Belly of a palm-sized quadcopter: closes body and arms from below, carries camera and battery holder. 200,000 a year, dry use. In mm from rotor centre, ground z=0, nose −y:
- Upper body: 30.6 wide, seam z=15, z=12.6 at the nose; Ø2.7 posts at (±12.8,0) end at z=13.2, take 1.2 screws.
- Arms: at 45°, 6.4 wide, pods at radius 46; each has a ledge (top z=16.4, edge at radius 36.8), a Ø1.35 hole (radius 29.5, 1.25 clockwise) and an open wire groove inboard of the pod.
- Camera board: underside z=5; Ø1.4 holes (±7.1,−7), (−7.1,12.8); button (0,−4) ending z=2.5, microphone (−5.8,8.5), lamp (6,0.6).
- Lens: Ø6.6, axis z=8.2, 7 mm block behind y=−26.5.
- Card: 11 wide, y=8.5, z=3.9, from +x.
- Holder: screws (±12.8,±5.2), seat z=12.9; front y=−18.2; two catch springs, 3.8 wide at x=±7, underside z=7, pass out through the tail wall and bend down 1.7 there.
- Cell: up to 20.5 wide, from the tail at z=8.
An upward blow of 4 to 7 N on a pod must free its arm.

The hard demand is an arm that holds in flight and lets go in a crash. I mould the belly in ABS with 1 mm walls and four struts in one piece. Each strut, 6.2 mm wide at the seam, shuts its arm's channel, then sweeps down beside the pod to cover the wire groove.

A hook on each strut reaches over the ledge. Its 0.5 mm barb overlaps by 0.4 mm on a 55° ramp, so a blow slides it off; the release force is an estimate to be tested. The locating peg is a cone, 1.2 mm at the root and 0.7 at the tip, and leaves its hole as the arm bends.

Windows from below form the barbs. The card slot is open downward outside its sill and upward over it, so the two mould halves form it between them, and only the lens bore needs a slide. Three crush ribs in a 6.7 mm bore grip the lens, and two keys hold its block level. The belly lies at z 2.2, so it lands before the button does; a shallow dish lets a fingertip in.

The model, in FreeCAD:

```python
"""Lower shell."""

import math
import FreeCAD as App
import Part
from FreeCAD import Vector

SHAFT_PITCH = 65
ARM_REACH = SHAFT_PITCH / math.sqrt(2)
ARM_ANGLES = {"front left": -45, "front right": -135, "rear right": 135, "rear left": 45}
WALL = 1.0
DRAFT, LEAST_DRAFT = 1.0, 0.6
LEAD_IN = 0.3
SEAM = 15
NOSE_SEAM, NOSE_RAMP = 12.6, (-23.5, -19)
RAMP_HALF = 12.5
HULL = [(-28.4, 6.3, 5.2, 4.0, 3.4), (-26.5, 8.2, 7.2, 2.8, 4.2), (-24, 9.9, 9.0, 2.3, 4.8), (-21, 11.0, 10.5, 2.2, 5.0),
        (-16.5, 12.6, 12.1, 2.2, 5.0), (-9, 14.5, 13.7, 2.2, 5.0), (-1, 15.2, 14.2, 2.2, 5.0), (7, 14.8, 13.9, 2.2, 5.0),
        (14, 13.6, 13.0, 2.2, 5.0), (17.5, 12.5, 12.1, 2.5, 5.0), (20, 11.8, 11.4, 3.4, 5.0)]
CREASE, CREASE_STEP, BELLY = 8.4, 0.3, 2.2
FLUTE_AT, FLUTE, FLUTE_TOP, FLUTE_SPLAY, FLUTE_LEAN = (11.6, -19.6), 2, 7.9, 20, 7
HULL_FRONT, HULL_REAR = -26.5, 19.4  # inner face of the nose wall, outer face of the transom
NOSE_Y, HOUSING_WIDTH, HOUSING_BOTTOM, HOUSING_CORNER = -29.4, 11.4, 3.5, 3.8
LENS_Z = 8.2
LENS_SEAT = 6.7
BEZEL_D = 8.4
BEZEL_HEIGHT = 0.7
LENS_RIB, LENS_RIB_ANGLES = [(3.12, -0.5), (3.15, 2.2), (3.4, 3)], (60, 180, 300)
STRUT_LINE = [(-30, 8.2), (-27.2, 10.8), (-24.2, 12.5), (-20, 13.1), (-15, 13.05), (-11.9, 12.6), (-10.3, 11.6), (-9.3, 10.2), (-8.45, 7.9),
              (-7.85, 5.4), (-7.3, 3.5), (-6.45, BELLY)]
TOE_X = -5.3
STRUT_WIDTH, STRUT_LEAN, STRUT_EDGE, STRUT_WALL = 6.2, 4.5, 0.7, 1.0
GUSSET_X = -8.0
HOOK_X, HOOK_THICK, HOOK_WIDTH, HOOK_LEDGE, HOOK_TOP = -9.1, (1.02, 0.9), 1.4, 16.4, 17.8
HOOK_BARB, HOOK_RAMP, HOOK_LAND = 0.5, 55, 0.1  # the ramp takes up the mouldings' scatter and lets go at 4 to 7 N on the pod
PEG_AT = (-16.5, -1.25)
PEG_D = 1.1
PEG_TOP = 16.2
PEG_TIP_D, PEG_TAPER = 0.7, 12  # the cone slides out of its hole as the arm unhooks
SLIM_RIB_POINT = 60
SCREW_D = 1.2
HEAD_D = 2.3
PILOT_D = 0.95
CLEAR_D = 1.45
HOLDER_SCREW = 4
POSTS, POST_SEAT, POST_END, SOCKET_TOP = [(12.8, 0), (-12.8, 0)], 12.0, 13.2, 14.4
NEST_D = 2.85
WELL_D = 3.1
PILOT_SPARE = 0.5
CAMERA_Z = 5.0
CAMERA_PEGS = [(7.1, -7), (-7.1, -7), (-7.1, 12.8)]
CAMERA_PEG_D = 1.2
CARD, CARD_AT = (15, 11, 0.76), (5.3, 8.5, 3.9)  # microSD
SILL_X = 9.3
SWITCH_AT = (0, -4)
BUTTON_D = 2.4
DISH_D = 7.5
DISH_DEPTH = 0.5
STATUS_AT, STATUS_HOLE_D = (6, 0.6), 1.8  # the recording lamp, beside the card slot
MICROPHONE_AT, SOUND_HOLE_D = (-5.8, 8.5), 2
SENSOR = (7, 2.6)
CELL_Z = 8.0
BAY = (20.7, 40.6, 8.8)  # takes an 802040 pack that is 0.5 over in width and length and has swollen by a tenth
HOLDER_WALL = 1.0
HOLDER_STOP = (19, 13)
BUTTRESS_AT, BUTTRESS = (10.2, -19.1), (3.8, 1.4)  # ribs in the hull that back the holder's end stop
EAR_X = 12.8
EAR_TOP = 13.9
EAR_BOSS_D = 3.1
CHEEK_AT = (10.95, 5.2)
HOLDER_SCREWS = [(x * EAR_X, y * CHEEK_AT[1]) for x in (1, -1) for y in (-1, 1)]
CATCH_NOTCH, CATCH_SILL = (7, 4.6), 5.3  # x and width of the transom's notches, whose sills stop the catch's springs
UP = Vector(0, 0, 1)
SLOPE = math.tan(math.radians(DRAFT))
ARM_PLACES = {name: App.Placement(Vector(), App.Rotation(UP, angle)) * App.Placement(Vector(ARM_REACH, 0, 0), App.Rotation())
              for name, angle in ARM_ANGLES.items()}
EAR_Z = EAR_TOP - HOLDER_WALL


def even(rows, count):
    """Rows at even steps, on curves that pass through the given ones without overshooting."""
    steps = [math.hypot(b[0] - a[0], b[1] - a[1]) for a, b in zip(rows, rows[1:])]
    rates = [[(v - u) / h for u, v in zip(a, b)] for a, b, h in zip(rows, rows[1:], steps)]
    slopes = [rates[0], *([2 * p * q / (p + q) if p * q > 0 else 0 for p, q in zip(a, b)] for a, b in zip(rates, rates[1:])), rates[-1]]
    out = []
    for i in range(count):
        s, k = i * sum(steps) / (count - 1), 0
        while k < len(steps) - 1 and s > steps[k]:
            s, k = s - steps[k], k + 1
        t, h = s / steps[k], steps[k]
        out.append([(1 + 2 * t) * (1 - t) ** 2 * a + t * (1 - t) ** 2 * h * p + t * t * (3 - 2 * t) * b + t * t * (t - 1) * h * q
                    for a, b, p, q in zip(rows[k], rows[k + 1], slopes[k], slopes[k + 1])])
    return out


def inset(rows, moves):
    """The rows of the room behind a wall: each column moves by its amount, square to the skin."""
    near = [(rows[max(k - 1, 0)], rows[min(k + 1, len(rows) - 1)]) for k in range(len(rows))]
    return [[v + move * math.hypot(1, (b[i] - a[i]) / (b[0] - a[0])) for i, (v, move) in enumerate(zip(row, moves))]
            for row, (a, b) in zip(rows, near)]


def arch(y, half, base, top, fullness, lean=4):
    """Half a superellipse from (half, base) over (0, top); its sides lean in by the draft."""
    high = top - base
    side = math.tan(math.radians(lean)) * abs(high)
    fine = []
    for k in range(201):
        t = k * math.pi / 400
        r = math.sin(t) ** (2 / fullness)
        fine.append(Vector((half - side * r) * abs(math.cos(t)) ** (2 / fullness), y, base + high * r))
    run = [0.0]
    for a, b in zip(fine, fine[1:]):
        run.append(run[-1] + (b - a).Length)
    right = []
    for k in range(6):
        s = run[-1] * k / 6
        i = sum(r <= s for r in run) - 1
        right.append(fine[i] + (fine[i + 1] - fine[i]) * ((s - run[i]) / (run[i + 1] - run[i])))
    points = [*right, Vector(0, y, top), *(Vector(-p.x, y, p.z) for p in right[::-1])]
    ways = [Vector(-side, 0, way * high).normalize() * (run[-1] / 6) for way in (1, -1)]

    # poles of the cubic spline through the points, with these end tangents and a knot at each point
    poles = [points[0], points[0] + ways[0] / 3, *points[1:-1], points[-1] - ways[1] / 3, points[-1]]
    for _ in range(40):
        for k in range(2, 13):
            before, after = (1.5 if k == 2 else 1.0), (1.5 if k == 12 else 1.0)
            poles[k] = (points[k - 1] * 6 - poles[k - 1] * before - poles[k + 1] * after) / (6 - before - after)
    curve = Part.BSplineCurve()
    curve.buildFromPolesMultsKnots(poles, [4] + [1] * 11 + [4], [float(k) for k in range(13)], False, 3)
    return curve.toShape()


def spline(points):
    curve = Part.BSplineCurve()
    curve.interpolate(points)
    return curve.toShape()


def outline(points):
    return Part.makePolygon([*points, points[0]])


def prism(points, way):
    return Part.Face(outline(points)).extrude(way)


def slab(profile, half, y=0):
    """A side profile (x, z) that reaches by half to each side of y."""
    return prism([Vector(x, y - half, z) for x, z in profile], Vector(0, 2 * half, 0))


def half_space(at, way):
    """All that lies beyond the plane through at, on the side of way."""
    return Part.makeCylinder(100, 100, Vector(*at), Vector(*way))


def tub(rows, top, step=0):
    """A round-bilged body with a flared band above its crease, which stands out by step."""
    sections = []
    for y, half, waist, bottom, n in rows:
        side = [(waist, CREASE), *([(waist + step, CREASE + step)] if step else []), (half, top)]
        band = Part.makePolygon([Vector(x, y, z) for x, z in [*((-x, z) for x, z in side), *side[::-1]]])
        sections.append(Part.Wire([arch(y, waist, CREASE, bottom, n), *band.Edges]))
    return Part.makeLoft(sections, True, False, False, 8)


def turned(*profile):
    """A profile of (radius, height) revolved about Z."""
    return Part.Face(outline([Vector(r, 0, z) for r, z in profile])).revolve(Vector(), UP, 360)


def pin(at, d, tip, root, draft=DRAFT):
    """An upright round boss or core pin: d across at the height tip, and thicker toward the height root."""
    length, way, base = abs(root - tip), math.copysign(1, root - tip), Vector(*at, tip)
    cone = Part.makeCone(d / 2, d / 2 + length * math.tan(math.radians(draft)), length, base, Vector(0, 0, way))
    return cone.rotated(base, UP, 90 * way)  # the seam lies on the +y side


def rod(at, d, z0, z1):
    return Part.makeCylinder(d / 2, z1 - z0, Vector(*at, z0))


def pad(at, length, width, tip, root, draft=DRAFT):
    """An upright rib or core blade: length by width at the height tip, and thicker toward the height root."""
    grow = 2 * abs(root - tip) * math.tan(math.radians(draft))
    ends = []
    for z, more in ((tip, 0), (root, grow)):
        x, y = (length + more) / 2, (width + more) / 2
        ends.append(outline([Vector(at[0] + i * x, at[1] + j * y, z) for i, j in ((-1, -1), (1, -1), (1, 1), (-1, 1))]))
    return Part.makeLoft(ends, True, True)


def wall_boss(at, d, tip, root, toward, draft=DRAFT):
    """A boss that is joined fully to the wall which lies at the angle toward."""
    slots = []
    for z, r in ((tip, d / 2), (root, d / 2 + abs(root - tip) * math.tan(math.radians(draft)))):
        slots.append(Part.Wire([
            Part.Arc(Vector(0, r, z), Vector(-r, 0, z), Vector(0, -r, z)).toShape(),
            Part.LineSegment(Vector(0, -r, z), Vector(4, -r, z)).toShape(),
            Part.Arc(Vector(4, -r, z), Vector(4 + r, 0, z), Vector(4, r, z)).toShape(),
            Part.LineSegment(Vector(4, r, z), Vector(0, r, z)).toShape(),
        ]))
    return Part.makeLoft(slots, True, True).rotated(Vector(), UP, toward).translated(Vector(*at, 0))


def crush_ribs(crest, angles, point=SLIM_RIB_POINT):
    """Ribs in the wall of a bore about Z; crest lists their radius at each height, and point is their angle."""
    half = 0.8 * math.tan(math.radians(point / 2))
    rib = Part.makeLoft([outline([Vector(radius, 0, z), Vector(radius + 0.8, -half, z), Vector(radius + 0.8, half, z)])
                         for radius, z in crest], True, True)
    return [rib.rotated(Vector(), UP, angle) for angle in angles]


def outward(at):
    return 0 if at[0] > 0 else 180


def on_arms(*shapes):
    return [shape.transformed(place.toMatrix()) for place in ARM_PLACES.values() for shape in shapes]


def below_seam():
    """All that lies under the seam of the two shells, which steps down at the nose between leaning flanks."""
    under = Part.makeBox(130, 130, 35, Vector(-65, -65, SEAM - 35))
    profile = [(-70, NOSE_SEAM), (NOSE_RAMP[0], NOSE_SEAM), (NOSE_RAMP[1], SEAM), (-70, SEAM)]
    step = prism([Vector(-20, y, z) for y, z in profile], Vector(40, 0, 0))
    flank = [(RAMP_HALF + 0.4, SEAM + 4), (RAMP_HALF - 0.4, SEAM - 4)]
    return under.cut(step.common(slab([*flank, *((-x, z) for x, z in flank[::-1])], 100)))


def pilot(at, mouth, end, d=PILOT_D):
    """A cored hole, d across at half its depth, with a lead-in at its mouth."""
    way, taper = math.copysign(1, end - mouth), abs(end - mouth) / 2 * math.tan(math.radians(LEAST_DRAFT))
    hole = turned((0, mouth - 0.1 * way), (d / 2 + 0.35, mouth - 0.1 * way), (d / 2 + taper, mouth + 0.25 * way), (d / 2 - taper, end), (0, end))
    return hole.translated(Vector(*at, 0))


def strut_flanks(wall):
    """The leaning sides of a strut, or of the channel in it."""
    half, lean = STRUT_WIDTH / 2 - wall, math.tan(math.radians(STRUT_LEAN))
    profile = [(half - SEAM * lean, 0), (half + 2 * lean, SEAM + 2), (-half - 2 * lean, SEAM + 2), (SEAM * lean - half, 0)]
    return prism([Vector(0, y, z) for y, z in profile], Vector(-40, 0, 0))


def curved_slab(line, *corners):
    """A side view (x, z) between a curve through the points of line and straight sides round the corners."""
    curve = spline([Vector(x, -5, z) for x, z in line])
    sides = Part.makePolygon([Vector(x, -5, z) for x, z in (line[-1], *corners, line[0])])
    return Part.Face(Part.Wire([curve, *sides.Edges])).extrude(Vector(0, 10, 0))


def strut():
    """A lower arm: it closes the channel, then sweeps down beside the pod and covers the wire groove."""
    root = STRUT_LINE[0]
    arm = curved_slab(STRUT_LINE, (TOE_X, BELLY), (TOE_X, SEAM + 0.4), (root[0], SEAM + 0.4))
    arm = arm.common(strut_flanks(0))
    return arm.makeFillet(STRUT_EDGE, [e for e in arm.Edges if not isinstance(e.Curve, Part.Line) and e.Length > 20])


def strut_channel():
    """The wire channel in a strut, round the plinth of its locating peg; its side walls end at the pod's gusset."""
    line = spline([Vector(x, 0, z) for x, z in STRUT_LINE])
    floor = []
    for k in range(31):
        at = line.getParameterByLength(line.Length * (k / 30))
        p, way = line.valueAt(at), line.tangentAt(at)
        floor.append((p.x - way.z * STRUT_WALL, p.z + way.x * STRUT_WALL))
    floor.append((TOE_X + 1, BELLY + 0.4))
    width = strut_flanks(-0.3).common(half_space((GUSSET_X - 0.15, 0, SEAM), (1, 0, 0.05)))
    width = width.fuse(strut_flanks(STRUT_WALL)).removeSplitter()
    way = curved_slab(floor, (floor[-1][0] + 0.8, SEAM + 1), (floor[0][0], SEAM + 1))
    return way.common(width).cut(wall_boss(PEG_AT, 2 * PEG_D, SEAM + 1.5, SEAM - 3, -90))


def lower_skin():
    """Hull, lens housing and struts as one solid that reaches a little past the seam."""
    skin = tub(even(HULL, 24), SEAM + 0.6, CREASE_STEP)
    skin = skin.common(half_space((0, HULL_REAR, SEAM), (0, -1, 2 * SLOPE)))
    flank = [(HOUSING_WIDTH / 2 - 0.5, HOUSING_BOTTOM), (HOUSING_WIDTH / 2, NOSE_SEAM + 0.3)]
    housing = slab([*flank, *((-x, z) for x, z in flank[::-1])], 2.5, NOSE_Y + 2.5)
    housing = housing.makeFillet(HOUSING_CORNER, [e for e in housing.Edges
                                                  if e.BoundBox.ZMax < HOUSING_BOTTOM + 0.1 and e.BoundBox.YLength > 1])
    skin = skin.fuse(housing).removeSplitter()
    return skin.fuse(on_arms(strut())).removeSplitter()


def lower_room():
    """The hollow of hull and struts with the battery's doorway, round the screw wells, bosses, buttresses, board pegs and card sill.
    Two keys flank the camera's square block and keep its horizon level."""
    side, end = SENSOR[0] / 2 - 0.02, HULL_FRONT + SENSOR[1] - 0.1
    bevel = math.hypot(LEAD_IN, 0.7)
    ends = []
    for z in (BELLY, LENS_Z + SENSOR[0] / 2 - 0.5):
        m = (z - BELLY) * math.tan(math.radians(LEAST_DRAFT))
        ends.append(outline([Vector(side + m, HULL_FRONT - 0.5 + m, z), Vector(side + 1.1 - m, HULL_FRONT - 0.5 + m, z),
                             Vector(side + 1.1 - m, end - m, z), Vector(side + LEAD_IN + m * (bevel - LEAD_IN) / 0.7, end - m, z),
                             Vector(side + m, end - 0.7 - m * (bevel - 0.7) / LEAD_IN, z)]))
    key = Part.makeLoft(ends, True, True)
    keys = [key, key.mirror(Vector(), Vector(1, 0, 0))]

    room = tub(inset(even(HULL, 24), (0, -WALL, -WALL, WALL, 0)), SEAM + 0.9)
    room = room.common(half_space((0, HULL_REAR - WALL, SEAM), (0, -1, 2 * SLOPE)))
    room = room.common(half_space((0, HULL_FRONT, LENS_Z - SENSOR[0] / 2), (0, 1, 0.6 * SLOPE)))
    room = room.fuse(on_arms(strut_channel())).removeSplitter()
    room = room.fuse(pad((0, HULL_REAR), BAY[0], 4, CELL_Z, SEAM + 1.2)).removeSplitter()
    room = room.fuse([pad((x * CATCH_NOTCH[0], HULL_REAR), CATCH_NOTCH[1], 3.6, CATCH_SILL, CELL_Z + 1) for x in (1, -1)]).removeSplitter()
    room = room.cut(keys)
    room = room.cut([wall_boss(at, WELL_D + 1.6, SOCKET_TOP, 1, outward(at), LEAST_DRAFT) for at in POSTS])
    ears = [(x + math.copysign(EAR_BOSS_D / 2 - SCREW_D, x), y) for x, y in HOLDER_SCREWS]
    room = room.cut([wall_boss(at, EAR_BOSS_D, EAR_Z, 1, outward(at), LEAST_DRAFT) for at in ears])
    room = room.fuse([pin(at, HEAD_D + 0.3, EAR_TOP - 0.2, SEAM + 0.5) for at in HOLDER_SCREWS]).removeSplitter()
    room = room.cut([pad((x * BUTTRESS_AT[0], BUTTRESS_AT[1]), *BUTTRESS, HOLDER_STOP[1], 1, LEAST_DRAFT) for x in (1, -1)])
    room = room.cut(pad((SILL_X + 3, CARD_AT[1]), 6, CARD[1] + 2.4, CARD_AT[2] + 0.4, 2.5, 0))
    room = room.cut([pin(at, 2 * CAMERA_PEG_D, CAMERA_Z, 2.5) for at in CAMERA_PEGS])
    return room.cut([pin(at, CAMERA_PEG_D - 0.2, CAMERA_Z + 0.7, CAMERA_Z, 8) for at in CAMERA_PEGS])


def hook_catch(reach):
    """The point of a hook's ramped catch face that lies so far inboard of its shank."""
    return HOOK_X - reach, HOOK_LEDGE + reach * math.tan(math.radians(HOOK_RAMP))


def lower_stubs():
    """What reaches up past the seam from each strut: its crash hook and its locating peg."""
    root, crest = hook_catch(0), hook_catch(HOOK_BARB)
    hook = slab([(HOOK_X, 10.6), (HOOK_X + HOOK_THICK[0], 9.0), (HOOK_X + HOOK_THICK[1], HOOK_TOP), (HOOK_X + 0.1, HOOK_TOP),
                 (crest[0], crest[1] + HOOK_LAND), crest, root], HOOK_WIDTH)
    hook = hook.common(pad((HOOK_X, 0), 4, HOOK_WIDTH - 0.1, HOOK_TOP + 0.1, 8, LEAST_DRAFT))
    return on_arms(hook, pin(PEG_AT, PEG_TIP_D, PEG_TOP, SEAM, PEG_TAPER))


def lower_holes_below():
    """Screw wells, flutes, the button's dish, holes for microphone and lamp, and the windows through which the hooks' barbs are moulded."""
    window = slab([(HOOK_X - 1.2, 8), (HOOK_X, 8), hook_catch(0), hook_catch(1.05)], HOOK_WIDTH / 2 + 0.1)
    hole, inside = BUTTON_D / 2 + 0.3, BELLY + WALL + 0.3
    dish = turned((0, BELLY - 0.1), (DISH_D / 2 + 0.4, BELLY - 0.1), (hole + 0.2, BELLY + DISH_DEPTH), (hole, inside), (0, inside))
    flute = pad((0, 0), FLUTE, FLUTE, FLUTE_TOP, 1, FLUTE_LEAN)
    flutes = [flute.rotated(Vector(), UP, -x * FLUTE_SPLAY).translated(Vector(x * FLUTE_AT[0], FLUTE_AT[1], 0)) for x in (1, -1)]
    return [*on_arms(window), *(wall_boss(at, WELL_D - 0.1, POST_SEAT, 0, outward(at), LEAST_DRAFT) for at in POSTS), *flutes,
            dish.translated(Vector(*SWITCH_AT, 0)), pin(MICROPHONE_AT, SOUND_HOLE_D, inside, 1, 5), pin(STATUS_AT, STATUS_HOLE_D, inside, 1, 15)]


def lower_holes_above():
    """The sockets in which the upper posts nest, their screw holes, and the holder's pilots."""
    sockets = [pin(at, NEST_D, POST_END, SEAM + 1, 3 * DRAFT).fuse(rod(at, CLEAR_D, POST_SEAT, POST_END)) for at in POSTS]
    return sockets + [pilot(at, EAR_Z, EAR_TOP - HOLDER_SCREW - PILOT_SPARE) for at in HOLDER_SCREWS]


def bezel():
    ring = Part.makeCylinder(BEZEL_D / 2, BEZEL_HEIGHT, Vector(0, NOSE_Y, LENS_Z), Vector(0, -1, 0))
    return ring.makeFillet(0.4, [e for e in ring.Edges if e.CenterOfMass.y < NOSE_Y - BEZEL_HEIGHT + 0.01])


def lens_bore():
    bore = Part.makeCylinder(LENS_SEAT / 2, 6).cut(crush_ribs(LENS_RIB, LENS_RIB_ANGLES))
    place = App.Placement(Vector(0, HULL_FRONT + 0.2, LENS_Z), App.Rotation(Vector(1, 0, 0), 90) * App.Rotation(UP, 90))
    return bore.transformed(place.toMatrix())


def card_slot(reach=20):
    """The card's way through the hull's side; its mouth is open downward for a fingernail."""
    low, high, mouth = CARD_AT[2] - 0.3, CARD_AT[2] + CARD[2] + 0.2, SILL_X + WALL
    return slab([(SILL_X, low), (mouth, low), (mouth + 0.4, 1), (reach, 1), (reach, high), (SILL_X, high)], CARD[1] / 2 + 0.25, CARD_AT[1])


shell = lower_skin().cut(lower_room())
shell = shell.common(below_seam())
shell = shell.cut(lower_holes_below())
shell = shell.fuse([*lower_stubs(), bezel()]).removeSplitter()
shell = shell.cut([*lower_holes_above(), lens_bore(), card_slot()])

result = shell
Part.show(result)
```
